A robot joint's output carrier needs its centre closed at the front. The piece also carries a cable tube and keeps a bearing in place. Depths run from the carrier's face.

- Carrier: recess 32.5 mm across and 3.5 mm deep, with four M2 threads in its floor on a 26.6 mm circle, then a 21 mm bore.
- Bearing outer ring, 21 mm, in that bore from 7.5 mm; it must not creep forward.
- Inside the bearing a 15 mm gear shaft turns, its end at 5.3 mm. Its snap ring is 17.9 mm across, from 6.3 mm.
- Tube: 10.04 mm outside, 8.5 mm bore, front end at 1 mm; held here alone at this end and true to the bearing bore.
- A 7 mm cable bundle passes through.
- Nothing may stand above the carrier's face.
- Loads are light; rain and dust reach the front. 500 a year.

The front stands in the weather and is too small to be worth plating, so I turn it from stainless 303, which cuts freely. A 20.96 mm spigot centres it in the 21 mm bore and ends at 7.5 mm, against the bearing's outer ring. The tube's 10 mm seat is cut in the same chucking as the spigot, so the tube runs true. The seat is 4 mm long and grips by 0.04 mm. In front of it a 1 mm lip with an 8.5 mm bore covers the tube's end, so cables meet no step.

Behind the tube seat the bore opens to 18.8 mm, which clears the snap ring by 0.45 mm all round; the shaft's end stays 0.3 mm off the floor. The disc is 32.4 mm across and fills the recess flush. It lies on a film of anaerobic sealant on the recess floor, which keeps rain and dust from the bearing. Counterbores 2.2 mm deep sink the M2 heads and leave 1.3 mm under them.

The model, in build123d:

```python
"""Centre cap.

Stations count from 0.5 mm in front of the carrier's face, so each is 0.5 more than the depth from that face.
In the solid the carrier's face is z = 0, and depths run toward -z.
"""

from collections import namedtuple
from math import cos, radians, sin, tan
from build123d import *

Turned = namedtuple("Turned", "front outside inside chamfers grooves", defaults=((), {}, ()))
Holes = namedtuple("Holes", "name places station way d depth mouth tap reamed counterbore", defaults=(0, None, False, None))


def polar(radius, angle):
    return (radius * cos(radians(angle)), radius * sin(radians(angle)))


def circle(radius, count, first=0, offsets=(0,)):
    return [polar(radius, first + 360 / count * k + offset) for k in range(count) for offset in offsets]


EDGE = 0.3
PILOT_PLAY = 0.04
DRILL_POINT = 118
REAM_STOCK, REAM_SHORT = 0.2, 0.7
CAP_D, BORE_D = 32.4, 8.5
CAP_SCREW_R = 13.3
PAIR_AT = -30
CARRIER_FACE = 0.5
CAP_SEAT, CAP_FLOOR, TUBE_FRONT = 4, 5.5, 1.5
NOSE_FRONT = 8
B6702 = (15, 21, 4)
CAP_SCREWS = circle(CAP_SCREW_R, 4, PAIR_AT)
CAP = Turned(CARRIER_FACE, [(CAP_D, CAP_SEAT), (B6702[1] - PILOT_PLAY, NOSE_FRONT)], [(BORE_D, TUBE_FRONT), (10, CAP_FLOOR), (18.8, NOSE_FRONT)],
             {(CAP_D, CARRIER_FACE): 0.15, (BORE_D, CARRIER_FACE): 0.2, (BORE_D, TUBE_FRONT): 0})
CAP_HOLES = [Holes("screw holes", CAP_SCREWS, CARRIER_FACE, 1, 2.4, 4, counterbore=(4.3, 2.2))]


def rear_of(body):
    return body.outside[-1][1]


def contour(body, side):
    """(radius, z) along the outside (side 1) or the inside (side -1), front to rear, with the standing edges chamfered."""
    steps = body.outside if side > 0 else body.inside
    if not steps:
        return [(0, 0), (0, body.front - rear_of(body))]
    points, start = [], body.front
    for k, (d, end) in enumerate(steps):
        for station, neighbour, way in ((start, k - 1, 1), (end, k + 1, -1)):
            rise = side * (d - steps[neighbour][0]) / 2 if 0 <= neighbour < len(steps) else 1
            size = body.chamfers.get((d, station), min(EDGE, round(rise / 4, 1), round((end - start) / 3, 1)))
            across, along = size if isinstance(size, tuple) else (size, size)
            z = body.front - station
            points += [(d / 2 - side * across, z), (d / 2, z - way * along)][::way] if across > 0 else [(d / 2, z)]
        start = end
    return list(dict.fromkeys((round(r, 6), round(z, 6)) for r, z in points))


def half_section(points):
    with BuildSketch(Plane.XZ) as section:
        with BuildLine():
            Polyline(*points, close=True)
        make_face()
    return section.sketch


def turn(body, behind=0):
    revolve(half_section([(r, z - behind) for r, z in contour(body, 1) + contour(body, -1)[::-1]]), Axis.Z)
    for d, station, width, where in body.grooves:
        z, to = body.front - station, d / 2 + (1.5 if where == "out" else -1.5)
        revolve(half_section([(d / 2, z), (to, z), (to, z - width), (d / 2, z - width)]), Axis.Z, mode=Mode.SUBTRACT)


def hole_shape(holes):
    """What one hole takes away, from z = 0 downward."""
    steps = [(holes.d, holes.depth)]
    if holes.reamed:
        steps.append((holes.d - REAM_STOCK, holes.depth + REAM_SHORT))
    steps = [step for step in (holes.counterbore, holes.tap) if step] + steps
    points, depth = [(0, 0)], 0
    if holes.mouth:
        points.append((holes.mouth / 2, 0))
        depth = (holes.mouth - steps[0][0]) / 2
    for d, to in steps:
        points += [(d / 2, -depth), (d / 2, -to)]
        depth = to
    with BuildPart() as shape:
        revolve(half_section(points + [(0, -depth - steps[-1][0] / 2 / tan(radians(DRILL_POINT / 2)))]), Axis.Z)
    return shape.part


def drill(body, sets):
    cuts = []
    for holes in sets:
        shape = hole_shape(holes)
        cuts += [Location((x, y, body.front - holes.station), (0 if holes.way > 0 else 180, 0, 0)) * shape for x, y in holes.places]
    add(cuts, mode=Mode.SUBTRACT)


with BuildPart() as cap:
    turn(CAP)
    drill(CAP, CAP_HOLES)

result = cap.part
```
